Each strap of a leg orthosis goes through a fitting on the shell and is folded back on itself with hook and loop. Design that fitting.
- Strap: webbing 48 mm wide, 1.5 thick.
- Shell: a flat round boss, 14 mm across, with one hole for a 5 mm rivet. The rivet's centre lies 23 mm from the line on which the strap turns back.
- Pull: about 120 N in walking and 300 N in a stumble, as the strap's two ends share the load. The pull is in the plane of the fitting, away from the rivet.
- The wearer threads the strap by hand every day, under trousers, so it must be flat and must not catch.
- Sweat and rain.
- Quantity: 600 a year.

A flat plate with a slot does it, with nothing to bend: 3 mm 7075, laser-cut, rounded at all its edges, then anodised and sealed.

The slot is 49.5 x 2.9 mm, so the 48 x 1.5 strap threads easily. The bar it turns round is 3.2 mm wide over a 49.5 mm span, and the two arms that hold it, 2.75 wide, are the weak place. With built-in ends, 300 N gives 300 x 49.5 / 12 = 1,240 N mm on an arm's section modulus of 3.5 mm³ with its edges rounded, about 350 MPa, below the alloy's yield of about 500. Walking gives about 140. An aluminium that yields at 275 would bend there.

From the slot the plate narrows to the single rivet, so the pull runs straight to it. The 5.2 mm hole keeps about 4.6 mm of metal to the slanted edges. The tip is rounded to 6 mm and the other four corners to 2.5, so that cloth doesn't catch. There is also a 3 mm hole between slot and rivet.

Edges left square by the laser would chafe the webbing at the bar and catch on cloth, so all of them, those in the slot too, are rounded to 0.5 mm. It costs the arms little: with square edges they would bear about 330 MPa in a stumble. And bare 7075 pits in sweat, so the rounded plate is anodised and sealed. The layer is kept thin, 10 to 15 µm, because a thick one lowers the fatigue strength of the arms, which are loaded at every step.

The model, in CadQuery:

```python
"""Strap tab."""

import cadquery as cq

STRAP_W, STRAP_T, TAB_T, TAB_RIVET, RIVET_D, TAB_HOLE_AT = 48, 1.5, 3, (-23, 0), 5, (-15, 0)
TAB_BAR = (-0.6, 2.6)  # edges of the bar that the strap turns round
EDGE_R = 0.5  # spares the webbing, and doesn't catch on cloth
FOLD_R = (TAB_T + STRAP_T) / 2

reach, slot = STRAP_W / 2 + 3.5, FOLD_R + STRAP_T / 2 + 0.5
outline = (
    cq.Workplane("XY")
    .polyline([
        (TAB_BAR[1], -reach),
        (TAB_BAR[1], reach),
        (-slot - 3, reach),
        (TAB_RIVET[0] - 10, 0),
        (-slot - 3, -reach),
    ])
    .close()
    .extrude(TAB_T)
    .edges("|Z").edges("not <X").fillet(2.5)
    .edges("|Z").edges("<X").fillet(6)
)
strap_slot = (
    cq.Workplane("XY")
    .center((TAB_BAR[0] - slot) / 2, 0)
    .rect(slot + TAB_BAR[0], STRAP_W + 1.5)
    .extrude(TAB_T)
    .edges("|Z").fillet(0.7)
)
tab = (
    outline
    .cut(strap_slot)
    .pushPoints([TAB_RIVET]).circle(RIVET_D / 2 + 0.1).cutThruAll()
    .pushPoints([TAB_HOLE_AT]).circle(TAB_T / 2).cutThruAll()
    .faces("<Z or >Z").edges().fillet(EDGE_R)  # then it is anodised and sealed
)

result = tab
```
